It closes the rear of a model submarine's dry tube and carries everything inside. x runs forward from the tube's end, z up; mm.

- Tube: bore 91.4 for 14.5, lead-in 2.5; O-ring 86 × 3.
- Behind: hull bore radius 48.5; ribs of radius 48.1 stop this part at x -15.
- Radial M3 screws at x -6: top, bottom and the four diagonals.
- Motor housing: 45.6 across, tapering 0.55° a side, on the axis from x -2.5 to 8; its stop ring screws on at x 8, (0, ±30).
- Two rod glands, 9 across, at (±23, 23), flanges at x -2.5.
- Tray: face at x 13 at its floor (z -26), leaning 0.6° forward above it; 2.9 mm tapping screws at (±30, ±12), lower corners at radius 44.5. With the tube off it hangs free: 2.3 kg, centred 240 ahead.
- Water at 1.5 m depth.

The bosses, webs and lugs suggest an ABS moulding. A groove for the O-ring would be an undercut, so skirt and groove are turned afterwards, which also leaves the seal a true surface. The groove's radius of 43.3 squeezes the 3 mm ring to 2.4, or 20%.

Pressure asks little: as a plain disc of 41.5 radius, the 2.5 mm plate sees 1.24 × 0.015 × (41.5/2.5)² = 5 MPa.

The hanging tray asks more: 2.3 × 9.81 × 0.24 = 5.4 N m. Its lower corners push on the skirt's end at x 13, and the upper screws pull some 40 mm above, at about 68 N each. A 1.6 mm web ties each screw post to the skirt and to the collar round the motor housing.

The rim reaches back 15 mm to the ribs, with 0.35 of play in the hull. Six lugs inside it give the M3 inserts depth. The gland holes are drilled to size, and the collar's bore follows the housing's taper.

The model, in build123d:

```python
"""Rear bulkhead."""

import math
from build123d import *

AFT_SEAM = 354
DRAFT = 1
FIT_PLAY = 0.35  # a side, where mouldings slide in cemented half shells
SPIGOT_BORE_R = 48.5
SCREW_FROM_SEAM = 12
SCREW_ANGLES = (45, 135, 225, 315)
AFT_SCREWS = AFT_SEAM - SCREW_FROM_SEAM
BULKHEAD_ANGLES = (90, 270)
INSERT_D = 4
PILOT_D = 2.3
ROD_OFFSET = 23
GLAND_D = 9
MOTOR_TUBE_R = 22.8
MOTOR_TUBE_DRAFT = 0.55
MOTOR_MOUTH = 356
STOP_SCREW_Z = 30
TUBE_AFT = AFT_SCREWS + 6
CAP_R = SPIGOT_BORE_R - FIT_PLAY
CAP_T = 2.5
CAP_LUG_R = 42.5
CAP_LUG_W = 7.6
CAP_FLAT = CAP_R - 0.6
BULKHEAD_RIM_L, RIM_DRAFT = 15, 0.65  # this rim reaches past the hull's spigot, into the tail's ribs
SKIRT_R, SKIRT_BORE_R, SKIRT_L = 45.6, 41.5, 13
GROOVE_R, GROOVE_FROM, GROOVE_W = 43.3, 6, 4  # the ring is squeezed by 20%, of which the thin tube and skirt give a part back
TRAY_Z = -26
TRAY_AFT = TUBE_AFT + SKIRT_L
TRAY_SCREW_Y, TRAY_SCREW_Z = 30, 12
FRAME_DRAFT = 0.6
POST_D = 6
HIGH = (Align.CENTER, Align.CENTER, Align.MAX)


def slope(angle):
    return math.tan(math.radians(angle))


def outline(points, plane=Plane.XY):
    """A face inside straight lines."""
    with BuildSketch(plane) as sketch:
        with BuildLine():
            Polyline(*points, close=True)
        make_face()
    return sketch.sketch


def discs(plane, places, diameter):
    with BuildSketch(plane) as sketch:
        with Locations(*places):
            Circle(diameter / 2)
    return sketch.sketch


def radial(x, angle, radius):
    """A place on the hull's girth whose z points outward; the angle is from port over the top."""
    return Location((x, 0, 0), (angle - 90, 0, 0)) * Location((0, 0, radius))


BULKHEAD_LUGS = SCREW_ANGLES + BULKHEAD_ANGLES


def end_cap_blank(stock, rim, lugs):
    """The shoulder is at x = 0; the skirt enters the tube toward +x, and the rim with its lugs lies on the wet side."""
    with BuildPart() as cap:
        revolve(outline([(0, 0), (0, SKIRT_BORE_R - 1), (1, SKIRT_BORE_R), (SKIRT_L, SKIRT_BORE_R + 0.2), (SKIRT_L, SKIRT_R + stock / 3), (0, SKIRT_R + stock), (0, CAP_R),
                         (-rim, CAP_R - rim * slope(RIM_DRAFT)), (-rim, CAP_R - 2), (-CAP_T, CAP_R - 2.2), (-CAP_T, 0)]), Axis.X)
        with BuildSketch(Plane.YZ.offset(-CAP_T)):
            with Locations(*[Rotation(0, 0, angle) * Location(((CAP_LUG_R + CAP_R - 1) / 2, 0)) for angle in lugs]):
                Rectangle(CAP_R - 1 - CAP_LUG_R, CAP_LUG_W)
        extrude(amount=rim - CAP_T, dir=(-1, 0, 0), taper=DRAFT)
        split(bisect_by=Plane((0, CAP_FLAT, 0), z_dir=(slope(DRAFT), -1, 0)))  # a flat keeps the gate's scar clear of the hull
    return cap.part


SKIRT_LEAD = (1.5, 0.6)  # lead-in: length and depth
CAP_SCREW_X = AFT_SCREWS - TUBE_AFT


def machined_cap(moulding, lugs):
    with BuildPart() as cap:
        add(moulding)
        revolve(outline([(GROOVE_FROM, GROOVE_R), (GROOVE_FROM + GROOVE_W, GROOVE_R), (GROOVE_FROM + GROOVE_W, CAP_R), (GROOVE_FROM, CAP_R)]), Axis.X, mode=Mode.SUBTRACT)
        revolve(outline([(SKIRT_L - 2 * SKIRT_LEAD[0], SKIRT_R + SKIRT_LEAD[1]), (SKIRT_L + SKIRT_LEAD[0], SKIRT_R - 2 * SKIRT_LEAD[1]), (SKIRT_L + SKIRT_LEAD[0], CAP_R)]), Axis.X, mode=Mode.SUBTRACT)
        with Locations(*[radial(CAP_SCREW_X, angle, CAP_R + 1) for angle in lugs]):
            Cylinder(INSERT_D / 2, CAP_R + 2 - CAP_LUG_R, align=HIGH, mode=Mode.SUBTRACT)
    return cap.part


GLANDS = [(ROD_OFFSET, ROD_OFFSET), (-ROD_OFFSET, ROD_OFFSET)]
STOP_SCREWS = [(0, STOP_SCREW_Z), (0, -STOP_SCREW_Z)]
TRAY_SCREWS = [(a * TRAY_SCREW_Y, b * TRAY_SCREW_Z) for b in (-1, 1) for a in (1, -1)]
WEB_T = 1.6


def tray_lean(z):
    """How far the draft has drawn in the tray's upright faces at a height."""
    return (z - TRAY_Z) * slope(FRAME_DRAFT)


def bulkhead_moulding(stock=0.0):
    dry, wet, collar = Plane.YZ, Plane.YZ.offset(-CAP_T), MOTOR_MOUTH - TUBE_AFT
    with BuildPart() as bulkhead:
        add(end_cap_blank(stock, BULKHEAD_RIM_L, BULKHEAD_LUGS))
        with BuildSketch(dry):  # a web ties each of the tray's posts to collar and skirt
            with Locations(*[Rotation(0, 0, math.degrees(math.atan2(z, y))) * Location(((MOTOR_TUBE_R + SKIRT_BORE_R + 2) / 2, 0)) for y, z in TRAY_SCREWS]):
                Rectangle(SKIRT_BORE_R - MOTOR_TUBE_R, WEB_T)
        extrude(amount=collar - 1, taper=DRAFT)
        extrude(discs(dry, [(0, 0)], 2 * MOTOR_TUBE_R + 4.2), collar, taper=DRAFT)
        extrude(discs(dry, GLANDS, GLAND_D + 3.6), collar, taper=DRAFT)
        for places, height in ((STOP_SCREWS, collar), *(([(y, z)], TRAY_AFT - TUBE_AFT + tray_lean(z)) for y, z in TRAY_SCREWS)):
            extrude(discs(dry, places, POST_D + 0.6), height, taper=DRAFT)
            extrude(discs(dry.offset(height), places, PILOT_D), height + 0.5, dir=(-1, 0, 0), taper=FRAME_DRAFT, mode=Mode.SUBTRACT)
        extrude(discs(wet, [(0, 0)], 2 * MOTOR_TUBE_R + 0.1), CAP_T + collar, taper=MOTOR_TUBE_DRAFT, mode=Mode.SUBTRACT)  # follows the motor tube's draft
        extrude(discs(wet, GLANDS, GLAND_D - 0.4), CAP_T + collar, taper=DRAFT, mode=Mode.SUBTRACT)
    return bulkhead.part


with BuildPart() as bulkhead:
    add(machined_cap(bulkhead_moulding(), BULKHEAD_LUGS))
    extrude(discs(Plane.YZ, GLANDS, GLAND_D), SKIRT_L, both=True, mode=Mode.SUBTRACT)

result = bulkhead.part
```
